The insulating body that joins a drill motor's commutator into one piece. Positions run rearward from the front end of the copper bars' heads; the bars' wire hooks reach 1.5 mm further forward.

- 24 bars, 0 to 15 mm: heads from 10.7 to 12.3 mm radius, with anchors 1.2 mm wide reaching in to 8.7 mm. Gaps between heads are 0.55 mm and must stay open to the air.
- Two reinforcing rings of phenolic laminate, which insulates, 9.7 to 10.7 mm radius, held in the anchors.
- Brass bush on the shaft: 12 mm outside, 10 mm bore, from 6 to 15 mm.
- An insulating sleeve on the shaft, up to 14.6 mm across, ends at 5.5 mm. Bare steel follows it.
- Rear bearing's face at 22.5 mm.
- At least 8 mm of surface path from bars to shaft, in carbon dust.
- 28,000 rpm, hot from brush friction.
- 100,000 a year.

Hot bars must not shift, which rules out a plastic that softens. The body is bakelite, transfer moulded round bars, rings and bush in one shot. Combs in the cavity keep the gaps open to a floor 1.4 to 1.55 mm below the track.

Between the anchors and the bush is 2.7 mm of solid bakelite.

The surface path needs help at both ends. In front, a socket 6 mm deep slips over the shaft's sleeve, so no bare steel faces the bars. It narrows from 15.0 to 14.7 mm, which also serves as draft.

At the rear, a 15 mm collar stands 4 mm beyond the bars. The path is then 3.1 mm down the end face, 4 mm along the collar and 1.9 mm across its end, or 9 mm. The collar still stops 3.5 mm short of the bearing.

Nothing is undercut along the axis, so the mould opens straight.

CAD program (CadQuery, mm):

```python
"""Commutator body. z runs rearward, and the front end of the bars' heads is at z = 66."""

from math import radians, tan
import cadquery as cq

CORE_BORE = 14.4
TAIL = 95
EDGE = 0.1
BODY_END = 72
BUSH_BORE, BUSH_D, BUSH_L = 10, 12, 9  # the brass bush
HUB_MOUTH = BUSH_BORE + 1
BARS, COMM_D, COMM_START, COMM_END = 24, 24.6, 66, 81
BAR_GAP, UNDERCUT = 0.55, 1.55  # the gaps are open down to the moulding; about 20 V lies across each
HEAD_T, ANCHOR_W, TOE_T = 1.6, 1.2, 1  # under its head a bar has an anchor, with a toe under each ring
RING_W, RING_T, RING_INSET = 2, 1, 1.5
COLLAR_D, COLLAR_L = 15, 4  # keeps over 8 mm of creepage between bars and shaft
RING_D = COMM_D - 2 * HEAD_T
BAR_FLOOR, TOE_R = RING_D / 2, RING_D / 2 - RING_T
RING_PLACES = [COMM_START + RING_INSET, COMM_END - RING_INSET - RING_W]
LEAN = 0.15


def bar_without_hook(top=COMM_D / 2):
    """The wedge of a bar's head on its anchor."""
    flank = [(0, ANCHOR_W / 2), (BAR_FLOOR - RING_T / 2, ANCHOR_W / 2),
             *[(r, r * tan(radians(180 / BARS)) - BAR_GAP / 2) for r in (BAR_FLOOR - EDGE, top)]]
    low, high = RING_PLACES
    toe = TOE_R - TOE_T
    wedge = (
        cq.Workplane("XZ")
        .polyline([(BAR_FLOOR, COMM_START), (top, COMM_START), (top, COMM_END), (BAR_FLOOR, COMM_END),
                   (BAR_FLOOR, high), (TOE_R, high), (TOE_R, high + RING_W), (toe, high + RING_W),
                   (toe, low), (TOE_R, low), (TOE_R, low + RING_W), (BAR_FLOOR, low + RING_W)])
        .close()
        .revolve(360 / BARS, (0, 0), (0, 1))
        .rotate((0, 0, 0), (0, 0, 1), -180 / BARS)
    )
    outline = cq.Workplane("XY").polyline([(r, -w) for r, w in flank] + flank[::-1]).close().extrude(TAIL)
    return wedge.intersect(outline)


def make_reinforcing_ring(z):
    return cq.Workplane("XY", origin=(0, 0, z)).circle(RING_D / 2).circle(TOE_R).extrude(RING_W)


def commutator_hub():
    """Its socket overlaps the shaft insulation and its collar covers the bush, so that no bare metal lies near the bars."""
    floor, socket = COMM_D / 2 - UNDERCUT, CORE_BORE / 2 + LEAN
    return (
        cq.Workplane("XZ")
        .polyline([(socket + LEAN, COMM_START), (floor + LEAN, COMM_START), (floor, COMM_END),
                   (COLLAR_D / 2 + LEAN, COMM_END), (COLLAR_D / 2, COMM_END + COLLAR_L),
                   (HUB_MOUTH / 2 + LEAN, COMM_END + COLLAR_L), (HUB_MOUTH / 2, BODY_END + BUSH_L),
                   (BUSH_D / 2, BODY_END + BUSH_L), (BUSH_D / 2, BODY_END), (socket, BODY_END)])
        .close()
        .revolve(360, (0, 0), (0, 1))
    )


bar = bar_without_hook().val()
bars = cq.Workplane("XY").polarArray(0, 0, 360, BARS).eachpoint(lambda loc: bar.moved(loc))

result = commutator_hub().cut(bars)
for z in RING_PLACES:
    result = result.cut(make_reinforcing_ring(z))
```
